This shaft tilts a robot's outdoor camera head. A worm wheel inside a sealed housing drives it, and two arms outside carry the head.

Datum: the housing's middle; left is plus, in mm.
- Ball bearings, 20 bore: 78 to 90 on each side. Lip seals for a 20 shaft: 91 to 98.
- Arms, 18 bore: 103 to 121 on each side. The right arm takes the torque through a 6 × 6 × 14 key and is clamped endwise by an M6 screw and washer.
- Worm wheel, 25 bore, same key: -53 to -29.
- Encoder ring, 25 bore: 38 to 43.
- The shaft is fed in from the left, through the wheel.
- A 5 mm cable enters between 45 and 73 and leaves through the left end, by an M12 × 1.5 gland.
- Torque: 28 N m peak, with 700 N at the wheel's teeth. Head: 14 kg.
- Rain. 150 a year.

Its ends stand in the rain and run under lip seals, so the shaft is stainless. Grade 303 turns well, and the seats are ground.

The diameters step down outward from a 28 mm collar, which runs from -29 to 38. Its two faces locate wheel and encoder ring. The 25 mm seats, 20 mm bearing seats and 18 mm ends follow, so everything slides on from its own side. The right end stops 0.5 mm inside the arm's face, so the washer clamps the arm and not the shaft.

The lip seals have to pass the ends of the 20 mm seats, at 103 on each side. A sharp step there, 1 mm high, can cut the lips and let rain in, so both edges have a 0.3 mm chamfer, which leaves the arm a shoulder of 0.7 mm. The seals go on over a sleeve with a tapered nose, 18 mm inside and 20 mm outside, which bridges the step and covers the right end's keyway.

The weakest place in torsion is the right end: 18 mm less a 3.5 mm keyway leaves 14.5 mm. With the M6 hole, 28 N m makes about 48 MPa there. At the wheel, 700 N bends the shaft with 20 N m, or 20 MPa.

The left end takes no drive torque and can be hollow. A 10.5 mm bore, 80 mm deep, meets a 9 mm wide slot between 45 and 73, where the cable enters.

The part in CadQuery (millimetres):

```python
"""Tilt shaft."""

import cadquery as cq

KEY = 6
KEY_SINK = 3.5
PAN_W = 180
PAN_WALL = 6
SEAT_RISE = 2
SEAT_X = PAN_W / 2 - PAN_WALL - SEAT_RISE
ARM_X, ARM_T = 103, 18
WORM_BASE = 34


def journal(r, z0, z1, c=0.5):
    """A cylinder about z from z0 to z1 with both ends chamfered."""
    return cq.Workplane(origin=(0, 0, z0)).circle(r).extrude(z1 - z0).edges("%CIRCLE").chamfer(c)


def key_seat(r, z, length, width=KEY, depth=KEY_SINK):
    """A round-ended keyway on the +x side of a shaft of radius r."""
    return cq.Workplane("YZ", origin=(r - depth, 0, z)).slot2D(length, width, 90).extrude(depth + 1)


TILT_WHEEL_X = WORM_BASE - SEAT_X
SHAFT_END, SHAFT_SEAT, SHAFT_BORE = ARM_X + ARM_T, PAN_W / 2 - 12, 80  # 6004, 20 x 42 x 12
SHAFT_KEYS, SHAFT_SLOT = ((12.5, TILT_WHEEL_X + 6), (9, -ARM_X - ARM_T / 2)), (59, 28)
SHAFT_MIDDLE = TILT_WHEEL_X + 19, SEAT_X - 44  # the shoulders for wheel and encoder ring
SEAL_EDGE = 0.3  # chamfer where the lip seals pass onto the 20 mm seats

shaft = (
    journal(8.99, 0.5 - SHAFT_END, SHAFT_END)
    .union(journal(10, -ARM_X, ARM_X, SEAL_EDGE))
    .union(journal(12.49, -SHAFT_SEAT, SHAFT_SEAT))
    .union(journal(14, *SHAFT_MIDDLE))
)
for r, z in SHAFT_KEYS:
    shaft = shaft.cut(key_seat(r, z, 14))
shaft = shaft.faces(">Z").workplane().cboreHole(10.5, 12, 10, depth=SHAFT_BORE)  # M12 x 1.5 for the gland
shaft = shaft.cut(key_seat(12.5, *SHAFT_SLOT, width=9, depth=12.5))  # the cable's way in
shaft = shaft.faces("<Z").workplane().hole(6, 16)

result = shaft
```
